- Closes the inner side of a hollow arch that joins a robot's wheel frame to its crown beam.
- Two side plates, 4.76 mm thick, stand with their inner faces 122.5 mm apart. Their lower edges set the curve.
- Curve from the foot plate's top face: 12 mm straight, leaning 9.5° inboard; radius 665 mm through 55°; 50 mm straight.
- At the top it meets a saddle whose central keel, 56 mm wide, reaches down through the skin's line.
- The opposite skin is about 80 mm away near the saddle.
- Load: 720 N m of twist near the saddle, reversing on rough ground.
- All neighbours are weldable aluminium. The closed space must not trap water or welding gas.
- Four a year, outdoors.

Twist decides this part. With it in place the arch is a closed tube, and the shear is only 720,000 / (2 × 9,540 × 4.76) = 8 MPa. Without it the arch is an open channel, which would twist far past yield.

I use 4.76 mm 5052-H32, the same thickness as the side plates, so the corner welds join equal sections. The alloy rolls and welds well. The blank is cut flat, about 700 mm long and 122.5 mm wide, then rolled to the single 665 mm radius.

The skin must reach the saddle, or the tube would end short of it. Its upper end is therefore forked: a slot 56.6 mm wide and 33 mm deep passes the keel with 0.3 mm on each side, and both prongs are welded to the saddle.

A half-round notch in the middle of the lower edge, 16 mm wide and 8 mm high, is open down to the foot. It vents the box during welding and drains it afterwards. A 5 mm hole, 8 mm above the foot, would vent the box but not drain it: water would stand about 6 mm deep on the foot before it reached the hole, 46.4 × 122.5 × 6.2 = 35,200 mm³, or some 35 ml. The notch is cut with the blank, and being round it has no inner corner where the reversing twist could start a crack. The foot's weld stops on each side of it, and keeps 106.5 of its 122.5 mm.

The part in CadQuery (millimetres):

```python
"""Arch inner skin. x points outboard; z = 0 is the foot plate's underside, 12.7 below the top face from which the brief measures."""

from math import cos, radians, sin
import cadquery as cq

SLIP = 0.6
ARCH_W = 132
CHEEK_T = 4.76
ARCH_SKIN_T = 4.76
FOOT_T = 12.7
ARCH_GAP = ARCH_W - 2 * CHEEK_T
START = (-49, FOOT_T)
FOOT_HEADING, BEND = 99.5, 55
FOOT_STRAIGHT, BEND_R, TOP_STRAIGHT = 12, 665, 50
TOP_HEADING = FOOT_HEADING + BEND
INNER_FORK = 33
ARCH_DRAIN_D = 16
KEEL = (56, -30)

foot, top = radians(FOOT_HEADING), radians(TOP_HEADING)
bend_centre = (
    START[0] + FOOT_STRAIGHT * cos(foot) - BEND_R * sin(foot),
    START[1] + FOOT_STRAIGHT * sin(foot) + BEND_R * cos(foot),
)


def on_bend(radius, heading):
    """The point of the bend, in x and z, where the skin runs at this heading."""
    a = radians(heading)
    return bend_centre[0] + radius * sin(a), bend_centre[1] - radius * cos(a)


MIDDLE = FOOT_HEADING + BEND / 2
OUTER_R = BEND_R + ARCH_SKIN_T

skin = (
    cq.Workplane("XZ")
    .moveTo(*START)
    .polarLine(FOOT_STRAIGHT, FOOT_HEADING)
    .threePointArc(on_bend(BEND_R, MIDDLE), on_bend(BEND_R, TOP_HEADING))
    .polarLine(TOP_STRAIGHT, TOP_HEADING)
    .polarLine(ARCH_SKIN_T, TOP_HEADING - 90)
    .polarLine(TOP_STRAIGHT, TOP_HEADING + 180)
    .threePointArc(on_bend(OUTER_R, MIDDLE), on_bend(OUTER_R, FOOT_HEADING))
    .polarLine(FOOT_STRAIGHT, FOOT_HEADING + 180)
    .close()
    .extrude(ARCH_GAP / 2, both=True)
)

# the fork for the keel, cut back from the upper end
bend_end = on_bend(BEND_R, TOP_HEADING)
upper_end = (bend_end[0] + TOP_STRAIGHT * cos(top), 0, bend_end[1] + TOP_STRAIGHT * sin(top))
keel_fork = (
    cq.Workplane(cq.Plane(origin=upper_end, xDir=(0, 1, 0), normal=(-cos(top), 0, -sin(top))))
    .rect(KEEL[0] + SLIP, 4 * ARCH_SKIN_T)
    .extrude(INNER_FORK)
)

# centred on the lower edge, it leaves a half-round notch that vents and drains the box; the foot's weld stops on each side
arch_drain = (
    cq.Workplane(cq.Plane(origin=(START[0], 0, START[1]), xDir=(0, 1, 0), normal=(sin(foot), 0, -cos(foot))))
    .circle(ARCH_DRAIN_D / 2)
    .extrude(ARCH_SKIN_T)
)

result = skin.cut(keel_fork).cut(arch_drain)
```
